- A toy aircraft senses its height by air pressure. Gusts from its propellers, and light, must not reach the sensor directly, but slow pressure changes must.
- Datum: the circuit board's upper face, on the sensor's axis.
- The sensor's vent lies on the axis and must stay uncovered.
- A round hood in the cover comes down over it: 7.6 mm outside, 5.8 inside, its rim 2.1 mm above the board.
- The piece stays on the board when the cover is taken off.
- Needed: 100,000 a year.

Open-cell foam lets pressure through slowly and damps gusts, which a solid gasket can't do. A plain ring does the job, blanked from self-adhesive sheet on a steel-rule die. The adhesive keeps it on the board.

The sheet is 3 mm thick, so the hood's rim presses it by 0.9 mm, nearly a third. That closes the joint even if cover and board sit a little high or low. The ring is 10 mm across, 1.2 mm beyond the hood all round, so a ring stuck slightly off centre still seals.

Its 4 mm hole keeps foam and adhesive off the vent. The hood closes the ring from above, and air reaches the sensor only through the foam. How well it damps propeller wash must be tested in flight.

The model, in FreeCAD:

```python
"""Barometer foam. A ring of open-cell foam stuck round the barometer. Its vent stays bare, and breathes through the ring."""

import FreeCAD as App
import Part
from FreeCAD import Vector

FOAM_D = 10
FOAM_HOLE_D = 4
FOAM_T = 3

foam = Part.makeCylinder(FOAM_D / 2, FOAM_T)
foam = foam.cut(Part.makeCylinder(FOAM_HOLE_D / 2, FOAM_T))

result = foam
Part.show(result)
```
